Inside a small aluminium arm, a spring pulls a tape through this slider, which moves 24 mm along a milled track. Measure from the track's floor, its centre line and the spring hook's resting place, with x in the direction of travel. The track is 7 mm wide and covered 6.5 mm up; on the left a bay, from x = -21.3 to 35.6 mm, widens it to 7.8 mm from the centre line. The spring is 5.3 mm thick, trails behind with its axis 2.7 mm up, and pulls with up to 13 N on a hook of 0.65 mm wire. The tape doubles round a roller, 5 mm across and 4 mm wide, on a 2 x 6.3 mm pin, with its two runs 0.2 and 5.6 mm up. A reflective encoder at x = 7.2, 6.3 mm off the centre line and no lower than 4.5 mm, must see a 28 x 4 mm code strip throughout. It runs dry; 600 a year.

The slider joins spring, roller and code strip and must run dry on aluminium, so it is nylon. At 600 a year it is milled from bar, with one outline through its full height and one step.

At the back a 2 mm thick tongue takes the spring's hook in a 1.2 mm eye. The 1.2 mm of nylon behind the eye shears at 13 / (2 x 1.2 x 2) = 2.7 MPa, which is low. At the front a fork, 4.2 mm wide inside, holds the roller; its pin is pressed into a 1.95 mm hole that stops short of the far side. The fork's inner corners, of 1.1 mm radius, end 0.1 mm behind the roller, so it stays free when it shifts sideways. In a fork 0.7 mm shallower they would reach 0.14 mm into its back edges, and further when it shifts, and it would bind. The web behind the fork is 1.5 mm thick and bends at about 13 x 5.5 / 4 / (6.3 x 1.5² / 6) = 7.6 MPa, which is low too. Eye and pin lie 0.2 mm apart in height, so the pull hardly tips the slider.

The code strip lies on a bar in the side bay, 29 mm long, which reaches back beside the spring. Over 24 mm of travel the 28 mm strip leaves about 2 mm to spare at each end. The bar is stepped down to 3.2 mm, so the strip passes under the encoder without touching. Play is 0.15 mm across the track and 0.2 mm under the cover.

The part in CadQuery (millimetres):

```python
"""Tape slider. The spring hooks into its tongue; the tape doubles round the roller in its fork, so it and its code strip go half as far as the tape's pulled end.

The origin lies on the centre line at the tongue's end, on the underside: 1.8 mm behind the spring hook and 0.05 mm above the track's floor.
TRACK_FLOOR, SPRING_Z and the roller's height are measured from the aluminium arm's underside, 2 mm below the track's floor."""

import cadquery as cq

CARRIER = 8.5
TRACK = 7
TRACK_FLOOR = 2
BAY_Y = 7.8
SPRING_Z = 4.7
SLIDER, SLIDER_TONGUE, SLIDER_WEB, SLIDER_EYE, SLIDER_Z = 11.6, 4, 1.5, 1.8, TRACK_FLOOR + 0.05  # the web is thin enough for the fork's corner radii to end behind the roller
STRIP_BAR = (29, 3.2)
SLIDER_PLAY = 0.15
SLIDER_HEIGHT = CARRIER - TRACK_FLOOR - 0.2
ROLLER_WIDTH = 4
ROLLER_AT = (9.2, 4.9)
ROLLER_PIN_LENGTH = 6.3
ROLLER_PIN_SEAT = 1.95


def slider_body():
    """Tongue, web and fork, and along one side the bar for the code strip."""
    side, fork, web = (TRACK - SLIDER_PLAY) / 2, ROLLER_WIDTH / 2 + 0.1, SLIDER_TONGUE + SLIDER_WEB
    tail, outside = SLIDER - STRIP_BAR[0], BAY_Y - SLIDER_PLAY / 2
    points = [(0, -1), (SLIDER_TONGUE, -1), (SLIDER_TONGUE, -side), (SLIDER, -side), (SLIDER, -fork), (web, -fork), (web, fork), (SLIDER, fork),
              (SLIDER, outside), (tail, outside), (tail, side), (SLIDER_TONGUE, side), (SLIDER_TONGUE, 1), (0, 1)]
    inner_corners = cq.selectors.BoxSelector((SLIDER_TONGUE - 0.1, -fork - 0.1, 0), (web + 0.1, side + 0.1, SLIDER_HEIGHT))
    return (
        cq.Workplane("XY")
        .polyline(points).close()
        .extrude(SLIDER_HEIGHT)
        .edges("|Z").edges(-inner_corners).fillet(0.4)
        .edges("|Z").edges(inner_corners).fillet(1.1)
    )


SLIDER_HOLES = (((SLIDER_EYE, SPRING_Z - SLIDER_Z), 1.2, 2), ((ROLLER_AT[0], ROLLER_AT[1] - SLIDER_Z), ROLLER_PIN_SEAT, ROLLER_PIN_LENGTH / 2))

above_bar = (
    cq.Workplane("XY")
    .box(2 * STRIP_BAR[0], BAY_Y - (TRACK - SLIDER_PLAY) / 2, SLIDER_HEIGHT - STRIP_BAR[1], centered=(True, False, False))
    .translate((0, (TRACK - SLIDER_PLAY) / 2, STRIP_BAR[1]))
)
slider = slider_body().cut(above_bar)

for (x, z), d, end in SLIDER_HOLES:
    hole = cq.Workplane("XZ", origin=(x, -TRACK / 2, z)).circle(d / 2).extrude(-(end + TRACK / 2))
    slider = slider.cut(hole)

result = slider
```
